An oven's door hangs on a carriage that rolls 675 mm along this rail, on the outside of the housing. Steel rollers, 44 mm across and 14 mm wide with 1.5 mm edge radii, run above and below it, their mid-planes 11 mm from the wall and their axles 32.5 mm from the rail's centre line, or 33 mm for the two rollers that carry no load. From the housing's front face, the axles lie between 22 and 170 mm back when the door is shut. The front upper roller presses with about 1.1 kN, the rear lower one with 0.9 kN, and the rollers must not wander sideways. The wall has six M6 nuts, the first 38 mm back and the others at 167 mm steps. A plug-in cap closes the rear end, held by a 4.2 mm tapping screw 12 mm from that end. Splashes and detergent reach it; 800 a year.

The section is the same all along and needs grooves, which suits an extrusion. I choose 6061-T6 aluminium for its strength under the steel rollers. Bare, it would miss one need: oven detergent is caustic and eats aluminium. So the rail gets 25 µm of electroless nickel, which withstands alkali, all over and inside the hollow too, put on after drilling. All sizes here are those after plating, so the extrusion's grooves allow for the nickel.

The section is a hollow box 25 mm high and 21 mm deep. Each raceway is sunk 2 mm and is 14.4 mm wide, so its shoulders hold a roller with 0.2 mm each side. That leaves 21 mm between raceways, as the loaded rollers' axles ask, and 0.5 mm of play at the other two. The metal under each raceway is 3 mm thick, the side walls 2.5 mm.

The rear axle ends its travel at 845 mm, so a rail from 2 to 906 mm covers it. The screws sit inside the hollow, out of the carriage's way: 6.6 mm holes in the wall side, and 14 mm holes opposite to pass head and key. A 4.8 mm hole takes the cap's screw.

The model, in CadQuery:

```python
"""Rail. z runs back from its front end, which lies 2 mm behind the housing's front face."""

import cadquery as cq

CLEAR = 4.8
RAIL_H, RAIL_W, RAIL_X, RAIL_WALL, RACE_T, GROOVE = 25, 21, (2, 906), 2.5, 3, 2
RAIL_FIRST = 38
RAIL_PITCH = 167
RAIL_HOLES = 6
ACCESS_D = 14
CAP_SCREW = 12
ROLLER_D, ROLLER_W, ROLLER_R, ROLLER_Y = 44, 14, 1.5, -11
RAIL_SCREWS = [RAIL_FIRST + i * RAIL_PITCH for i in range(RAIL_HOLES)]
ROLLER_RISE = RAIL_H / 2 - GROOVE + ROLLER_D / 2


def rounded_bar(x, y, width, height, radius):
    """x is height, y the distance from the wall."""
    return (
        cq.Workplane("XY")
        .center(x, y)
        .rect(width, height)
        .extrude(RAIL_X[1] - RAIL_X[0])
        .edges("|Z")
        .fillet(radius)
    )


def holes(y, heights, d, reach=9):
    return (
        cq.Workplane("XZ", origin=(0, y, 0))
        .pushPoints([(0, z) for z in heights])
        .circle(d / 2)
        .extrude(reach, both=True)
    )


rail = rounded_bar(0, RAIL_W / 2, RAIL_H, RAIL_W, 1).cut(
    rounded_bar(0, RAIL_W / 2, RAIL_H - 2 * (GROOVE + RACE_T), RAIL_W - 2 * RAIL_WALL, 0.5)
)
for s in (-1, 1):  # raceways
    rail = rail.cut(rounded_bar(s * ROLLER_RISE, -ROLLER_Y, ROLLER_D, ROLLER_W + 0.4, ROLLER_R))

screws = [x - RAIL_X[0] for x in RAIL_SCREWS]
# After drilling, plated all over with 0.025 mm of electroless nickel; the sizes are those after plating
result = (
    rail.cut(holes(0, screws, 6.6))
    .cut(holes(RAIL_W, screws, ACCESS_D))
    .cut(holes(RAIL_W, [RAIL_X[1] - RAIL_X[0] - CAP_SCREW], CLEAR))
)
```
